A beach robot carries cans in a tub of 1 mm plastic, which tips backward to empty. The tub is too soft to carry itself. Design the stiffener under its left edge; its share of the cans is 2 N, centred at y 30.

Datum: the floor's underside on the centreline; x left, y rearward.
- The floor ends at x 58, from y -57 to 116. There the tub bends up, with an inside radius of 1.5 mm, into a wall that leans 21° outward.
- Floor holes for M3: x 48, y -40, 10, 58 and 100. The rear two also go into the tipping bracket, which lies under your part.
- Wall holes for M3, measured up the wall's outer face from the end of that bend: y -45, 52 mm up; y 33, 36 mm up.
- A metal liner stiffens the wall from inside, y 48 to 110.
- At rest the tub's front lies on a rubber foot at x 50, y -51, whose top is 1.5 mm below the floor.

Two a year; sand must fall away.

The rubber foot sets the thickness: 1.5 mm sheet fills the gap below the floor exactly. I take 5052 aluminium, laser-cut and folded once by 69°, so that one flange lies under the floor and the other against the leaning wall.

The floor flange runs from y -55 to 111. While the tub tips, it hangs from the bracket's two screws. The cans then act 28 mm ahead of the screw at y 58, 0.06 N m, and even the flat flange alone would see only about 11 MPa there.

The wall flange is 64 mm high at the front, where nothing else holds the wall, and slopes down to 38 mm. Behind that it drops to an 8 mm lip, since the liner does the work there. The front two floor holes take clinch nuts, so those screws go in from inside the tub without a hand underneath. Oblong holes of 9 x 6 mm lighten the wall flange. The floor flange ends at x 42, and leaves the middle of the floor free for sand to fall.

The model, in CadQuery:

```python
"""Hopper support left. Lies under the floor's edge and outside the wall; z = 0 is the floor's underside."""

from math import cos, hypot, radians, sin, tan
import cadquery as cq

SHEET = 1.5
BEND_R = 1.5
PERF_PITCH = 8
M3_CLEAR = 3.4
CLINCH_HOLE = 4.2
SKIN = 1
FLOOR_HALF, FLOOR_FRONT, FLOOR_BACK = 58, -57, 116  # two cans lie abreast on the floor
WALL_LEAN = 21
FLOOR_SCREW_X, FLOOR_SCREWS_Y = 48, (-40, 10, 58, 100)  # the two rear ones go into the tipping bracket
SUPPORT_TOP = [(58, 8), (70, 38), (FLOOR_FRONT + 2, 64)]
SUPPORT_BOLTS, SUPPORT_PERF_D, SUPPORT_PERF_LONG = [(-45, 52), (33, 36)], 6, 3


def perforation(face, spots, keep_off, room, d, long, web=2):
    """The spots where a perforation, so much longer in x, leaves a web to all edges and room round the fasteners."""
    edge = face.outerWire()

    def free(x, y):
        p = cq.Vertex.makeVertex(x, y, 0)
        return (
            all(hypot(x - u, y - v) >= room for u, v in keep_off)
            and face.distance(p) < 1e-6
            and edge.distance(p) >= d / 2 + web
        )

    return [(x, y) for x, y in spots if free(x - long / 2, y) and free(x + long / 2, y)]


y0, y1 = FLOOR_FRONT + 2, FLOOR_BACK - 5
lean = 90 - WALL_LEAN
shift = SKIN * tan(radians(lean / 2))  # its bend has the hopper's inside radius, so it starts further out

# The outer face of the hopper's left wall, with x along the floor and y up the wall
WALL = cq.Plane(
    origin=(
        FLOOR_HALF + (SKIN + BEND_R) * sin(radians(lean)),
        0,
        (SKIN + BEND_R) * (1 - cos(radians(lean))),
    ),
    xDir=(0, 1, 0),
    normal=(sin(radians(lean)), 0, -cos(radians(lean))),
)  # z points out of the hopper

foot = (
    cq.Workplane("XY", origin=(0, 0, -SHEET))
    .moveTo(FLOOR_SCREW_X - 6, y0)
    .rect(FLOOR_HALF + shift - (FLOOR_SCREW_X - 6), y1 - y0, centered=False)
    .extrude(SHEET)
    .edges("|Z and <X")
    .fillet(3)
    .pushPoints([(FLOOR_SCREW_X, y) for y in FLOOR_SCREWS_Y[:2]])
    .circle(CLINCH_HOLE / 2)
    .cutThruAll()
    .pushPoints([(FLOOR_SCREW_X, y) for y in FLOOR_SCREWS_Y[2:]])
    .circle(M3_CLEAR / 2)
    .cutThruAll()
)

bend = (
    cq.Workplane("YZ", origin=(FLOOR_HALF + shift, 0, 0))
    .moveTo((y0 + y1) / 2, -SHEET / 2)
    .rect(y1 - y0, SHEET)
    .revolve(lean, (y1, BEND_R), (y0, BEND_R))
)

outline = (
    cq.Sketch()
    .polygon([(y0, -shift), (y1, -shift), (y1, SUPPORT_TOP[0][1]), *SUPPORT_TOP, (y0, -shift)])
    .vertices("not <Y")
    .fillet(2)
    .reset()
)
perforations = perforation(
    outline.faces().val(),
    [(x, y) for x in range(-48, 66, 12) for y in range(8, SUPPORT_TOP[2][1], PERF_PITCH)],
    SUPPORT_BOLTS,
    7,
    d=SUPPORT_PERF_D,
    long=SUPPORT_PERF_LONG,
)
side = (
    cq.Workplane(WALL)
    .placeSketch(outline.reset())
    .extrude(SHEET)
    .pushPoints(SUPPORT_BOLTS)
    .circle(M3_CLEAR / 2)
    .cutThruAll()
    .pushPoints(perforations)
    .slot2D(SUPPORT_PERF_LONG + SUPPORT_PERF_D, SUPPORT_PERF_D)
    .cutThruAll()
)

result = foot.union(bend).union(side)
```
